This is the block that bends at a small robot's wrist and houses the last motor. Origin: where the bend axis (x) crosses the tool axis (z).

It swings ±120° in a fork 63 mm wide, whose root is 57 mm from x.

- Drive side: reducer face at x = −28.5, 38 mm register, six M3 threads on a 22 mm circle, one 3 mm pin midway between two. The reducer's fixed housing, 55 mm across, ends at x = −31.
- Support side: a 42 mm bearing, 7 mm wide, and a 1.5 mm spring washer behind it. Its outer face is flush at x = 30.
- Front, z = 34: a nose piece with a 46 mm spigot 3 mm long and four M3 screws on a 53 mm circle at 45°. It is 60 mm across.
- Rear, z = −42: a 4 mm cap, M3 screws at (±22, ±22).
- Zero: the fork has a drilled mark at x = 35 that looks toward +y. One on this block lines up with it when the tool points straight out of the fork.

The motor hangs from the nose: 40 mm round, back to z = −38. Its plug goes in from +x, along the bend axis, through the bearing. Peak bend torque is 16 N m. Sixty a year.

The fork allows 63 mm, so the body is 60 mm square bar, with 1.5 mm free each side to the fork, and 1 mm to the reducer's housing. It is 6061-T6, turned and bored about z, then milled for the two seats on x. A casting would need the same machining and a pattern as well.

A 41.5 mm bore takes the 40 mm motor. The front end has a 46 mm register for the nose, and the square blends to a 60 mm circle there. Its rear corners are turned to 78 mm across. With the cap on, the rear swings at √(46² + 30²) = 55 mm, inside the fork's 57.

The drive wall is the tight spot. From the reducer face at 28.5 to the motor at 20 there are 8.5 mm. An internal spotface leaves a 5 mm wall, and 3 mm screw heads then clear the motor by 0.5. Each screw takes 16 / (6 × 0.011) = 242 N.

The bearing seat is 8.5 mm deep for ring and washer, over a 38 mm shoulder bore. That bore also gives access to the drive screws and the motor's plug. At y = 0 the main bore leaves the shoulder only 21.5 − 20.75 = 0.75 mm thick. It is there for the spring washer alone, so the bearing must slide in by hand and never be pressed against it.

The zero mark is at x = 22. At z = 0 the blend to the nose has begun, and the flat on y = 30 ends at √(38.8² − 30²) = 24.6 mm. At x = 26, nearer the fork's mark, the drill would start on the turned corner and wander. At 22 the edge of the 3 mm mark is at 23.5, which is 1.1 mm inside the flat.

The model, in CadQuery:

```python
"""Wrist body."""

import math
import cadquery as cq

M3, PITCH, CORE, CLEAR = 3, 0.5, 2.5, 3.4
LEAD = 0.5  # lead-in chamfers
MARK = (3, 1.5)  # zero marks: diameter, depth

GEAR_OUT, GEAR_OUT_PCD, GEAR_OUT_SCREWS, GEAR_PIN = 38, 22, 6, 3
OUT_PIN_PLAY = 0.1
SUPPORT_OUTER, SUPPORT_WIDE, SUPPORT_SHOULDER, SUPPORT_WAVE = 42, 7, 38, 1.5
J5_OUT = 28.5
WRIST_HALF, WRIST_REAR, WRIST_CORNER, WRIST_BORE, WRIST_SPOT = 30, -42, (39, 4), 41.5, (29, 23.5)
WRIST_CORNER_RADIUS = 60
NOSE_Z = 34
NOSE_PILOT = (46, 3)
NOSE_SCREW_PCD = 53
WRIST_CAP_SCREW_PITCH = 44


def tap(places, depth):
    """A blind M3 thread, with its tap hole three pitches deeper."""
    return places.cboreHole(CORE, M3, depth, depth + 3 * PITCH)


# The turned blank, with its corner rounded into the taper towards the nose
corner_x, corner_z = WRIST_CORNER
slope = math.atan2(corner_x - WRIST_HALF, NOSE_Z - corner_z)
reach = WRIST_CORNER_RADIUS * math.tan(slope / 2)
pilot_r, pilot_z = NOSE_PILOT[0] / 2, NOSE_Z - NOSE_PILOT[1] - 0.5

body = (
    cq.Workplane("XZ")
    .moveTo(WRIST_BORE / 2, WRIST_REAR)
    .lineTo(corner_x, WRIST_REAR)
    .lineTo(corner_x, corner_z - reach)
    .tangentArcPoint((corner_x - reach * math.sin(slope), corner_z + reach * math.cos(slope)), relative=False)
    .lineTo(WRIST_HALF, NOSE_Z)
    .lineTo(pilot_r + LEAD, NOSE_Z)
    .lineTo(pilot_r, NOSE_Z - LEAD)
    .lineTo(pilot_r, pilot_z)
    .lineTo(WRIST_BORE / 2, pilot_z)
    .close()
    .revolve(360, (0, 0), (0, 1))
    .intersect(cq.Workplane("XY").box(2 * WRIST_HALF, 2 * WRIST_HALF, 100))
)

# Drive side: the seat of the gear's output, its screws and its pin
drive_face = cq.Workplane(cq.Plane(origin=(-WRIST_HALF, 0, 0), xDir=(0, 0, 1), normal=(-1, 0, 0)))
drive_seat = cq.Workplane(cq.Plane(origin=(-J5_OUT, 0, 0), xDir=(0, 0, 1), normal=(-1, 0, 0)))
body = body.copyWorkplane(drive_face).pushPoints([(0, 0)]).hole(GEAR_OUT, WRIST_HALF - J5_OUT)
body = body.faces("<X").edges("%CIRCLE").chamfer(LEAD)
body = (
    body.copyWorkplane(drive_seat)
    .polarArray(GEAR_OUT_PCD / 2, 0, 360, GEAR_OUT_SCREWS)
    .hole(CLEAR, J5_OUT - WRIST_SPOT[1])
)
# Midway between two output screws
pin_angle = math.radians(180 / GEAR_OUT_SCREWS)
out_pin = (GEAR_OUT_PCD / 2 * math.cos(pin_angle), -GEAR_OUT_PCD / 2 * math.sin(pin_angle))
body = (
    body.copyWorkplane(drive_seat)
    .pushPoints([out_pin])
    .hole(GEAR_PIN + OUT_PIN_PLAY, J5_OUT - WRIST_SPOT[1])
)

# Zero mark: a drilled spot, with the drill's point
mark_d, mark_depth = MARK
mark_tip = mark_depth + 0.29 * mark_d
zero_mark = (
    cq.Workplane("XY", origin=(WRIST_HALF - 8, WRIST_HALF, 0))  # on the flat, clear of the turned corner
    .polyline([(0, 1), (mark_d / 2, 1), (mark_d / 2, -mark_depth), (0.05, -mark_tip), (0, -mark_tip)])
    .close()
    .revolve(360, (0, 0), (0, 1))
)
body = body.cut(zero_mark)

# Support side: the spot face behind the output screws, and the bearing seat
support_face = cq.Workplane("YZ", origin=(WRIST_HALF, 0, 0))
body = body.copyWorkplane(cq.Workplane("YZ")).pushPoints([(0, 0)]).hole(*WRIST_SPOT)
body = body.copyWorkplane(support_face).pushPoints([(0, 0)]).hole(SUPPORT_OUTER, SUPPORT_WIDE + SUPPORT_WAVE)
body = body.faces(">X").edges("%CIRCLE").chamfer(LEAD)
body = body.copyWorkplane(support_face).pushPoints([(0, 0)]).hole(SUPPORT_SHOULDER, WRIST_HALF)

# Threads for the nose and the rear cap
nose_face = cq.Workplane("XY", origin=(0, 0, NOSE_Z))
rear_face = cq.Workplane(cq.Plane(origin=(0, 0, WRIST_REAR), xDir=(1, 0, 0), normal=(0, 0, -1)))
body = tap(body.copyWorkplane(nose_face).polarArray(NOSE_SCREW_PCD / 2, 45, 360, 4), 8.5)
body = tap(body.copyWorkplane(rear_face).rarray(WRIST_CAP_SCREW_PITCH, WRIST_CAP_SCREW_PITCH, 2, 2), 7.5)

result = body
```
